- A show gear in a wall clock, seen face-on through glass. It should look like ornate old clockwork in bronze.
- It meshes with one 48-tooth wheel at a centre distance of 74.4 mm: module 1.55, 20°, teeth 2.18 mm thick at the pitch circle.
- Datum: back of the teeth, z = 0, plus toward the viewer. The mate's teeth lie at z = 0 to 3.
- It runs loose on a fixed 4.3 mm pin, between a 9 mm washer at z = −4.2 and a 7 mm pin head at z = 6.2. End play wanted: about 0.4 mm.
- Another wheel turns above part of it, at z = 9.
- 1.67 rpm, day and night, unlubricated. Torque at most 4.8 N mm, if it sticks.
- Three to a clock: 15,000 a year.

The centre distance and the mate's 48 teeth leave 74.4 × 2 / 1.55 − 48 = 48 teeth. Ornament in relief at 15,000 a year points to injection moulding. I choose ABS, painted bronze with the bore plugged.

All the relief is on the front, so one mould half carries the show and the other stays simple. The web is 2.2 mm thick inside a 3 mm toothed rim. Six windows leave 4 mm spokes. A six-pointed star stands 1 mm above the web, with a small pinion-shaped rosette at 1.5 mm.

The hub runs from z = −4 to 6. That fills 10 of the 10.4 mm between washer and pin head, which leaves 0.4 mm of play and steadies the thin wheel. The bore is 4.5 mm at the web's front and widens by 0.5° a side each way for the mould. Teeth 2.18 mm thick give the mesh 0.5 mm of backlash before paint.

The model, in CadQuery:

```python
"""Large gear."""

from math import acos, asin, cos, degrees, pi, radians, sin, tan
import cadquery as cq

DIAL_T = 8
MODULE, PRESSURE, BACKLASH, DEDENDUM = 1.55, 20, 0.5, 1.4
LARGE = 48
GEAR_Z, GEAR_T, WEB_T, RELIEF, DRAFT, FIT_DRAFT = -3, 3, 2.2, 1, 1, 0.5
BOSS_D = 9
BOSS_TOP = 6
HUB_D = 8
BORE_D = 4.5
WASHER_T = 0.8
END_PLAY = 0.4
HUB_L = DIAL_T + GEAR_Z - WASHER_T - END_PLAY / 2
LARGE_RIM, LARGE_WINDOW, LARGE_CORNER, SPOKE_W = 32, (20.5, 30), 2.5, 4
STAR_R, STAR_WAIST, SCALLOP_R, STAR_DIMPLE_R, STAR_DIMPLE_D = 19.5, 14.5, 14, 15.5, 3.2
ROSETTE_TEETH, ROSETTE_ROOT, ROSETTE_TIP, ROSETTE_BED = 16, 7, 9.2, 10.2
SPOT_D = 2.8
SPOT_DEEP = 0.4
LARGE_SPOT_R = 30
SLEEVE_L = 13


def polar(r, angle):
    return r * cos(radians(angle)), r * sin(radians(angle))


def sector(r0, r1, start, end, corner, bar):
    """An opening between two radii and two angles, less half a bar at each end."""
    inner, outer = [degrees(asin(bar / 2 / r)) for r in (r0, r1)]
    middle = (start + end) / 2
    return (
        cq.Workplane("XY")
        .moveTo(*polar(r0, start + inner))
        .lineTo(*polar(r1, start + outer))
        .threePointArc(polar(r1, middle), polar(r1, end - outer))
        .lineTo(*polar(r0, end - inner))
        .threePointArc(polar(r0, middle), polar(r0, start + inner))
        .close()
        .extrude(WEB_T)
        .edges("|Z")
        .fillet(corner)
    )


def toothed_disc(teeth, rim_r):
    """Involute teeth on a raised rim round a thinner web. The back is at z = 0, and a tooth points along x."""
    pitch = MODULE * teeth / 2
    base, root, tip = pitch * cos(radians(PRESSURE)), pitch - DEDENDUM * MODULE, pitch + MODULE

    def involute(r):
        angle = acos(min(base / r, 1))
        return degrees(tan(angle) - angle)

    half = degrees((pi * MODULE - BACKLASH) / (4 * pitch)) + involute(pitch)
    # each flank is one arc through the involute
    flanks = [[polar(r, 360 * k / teeth + side * (half - involute(r))) for r in (tip, pitch, root)[::side]]
              for k in range(teeth) for side in (-1, 1)]
    outline = cq.Workplane("XY").moveTo(*flanks[-1][2])
    for first, middle, last in flanks:
        outline = outline.lineTo(*first).threePointArc(middle, last)
    disc = outline.close().extrude(GEAR_T)
    recess = cq.Workplane("XY", origin=(0, 0, WEB_T)).circle(rim_r).extrude(GEAR_T)
    return disc.cut(recess)


def drafted(d, height, draft=DRAFT, z=0, up=1):
    return cq.Workplane(obj=cq.Solid.makeCone(
        d / 2, d / 2 - height * tan(radians(draft)), height, cq.Vector(0, 0, z), cq.Vector(0, 0, up)))


def bore(d):
    """A running bore, which opens both ways from the mould's parting at the web's front."""
    return drafted(d, SLEEVE_L, -FIT_DRAFT, WEB_T).union(drafted(d, SLEEVE_L, -FIT_DRAFT, WEB_T, -1))


opening = sector(*LARGE_WINDOW, 0, 60, LARGE_CORNER, SPOKE_W)
gear = toothed_disc(LARGE, LARGE_RIM)
for k in range(6):
    gear = gear.cut(opening.rotate((0, 0, 0), (0, 0, 1), 60 * k))

web = cq.Workplane("XY", origin=(0, 0, WEB_T))

# star
scallops = web.polarArray(STAR_WAIST + SCALLOP_R, 30, 360, 6).circle(SCALLOP_R).extrude(RELIEF)
dimples = web.polarArray(STAR_DIMPLE_R, 0, 360, 6).circle(STAR_DIMPLE_D / 2).extrude(RELIEF)
star = web.circle(STAR_R).circle(ROSETTE_BED).extrude(RELIEF).cut(scallops).cut(dimples)

# rosette in the form of a pinion
rosette = (
    web.polyline([polar(r, 360 * (k + part) / ROSETTE_TEETH) for k in range(ROSETTE_TEETH)
                  for r, part in ((ROSETTE_ROOT, -0.3), (ROSETTE_TIP, -0.15), (ROSETTE_TIP, 0.15), (ROSETTE_ROOT, 0.3))])
    .close()
    .extrude(1.5 * RELIEF)
)

spots = web.polarArray(LARGE_SPOT_R, 0, 360, 2).circle(SPOT_D / 2).extrude(-SPOT_DEEP)

result = (
    gear.union(star)
    .union(rosette)
    .cut(spots)
    .union(drafted(BOSS_D, BOSS_TOP))
    .union(drafted(HUB_D, HUB_L, up=-1))
    .cut(bore(BORE_D))
)
```
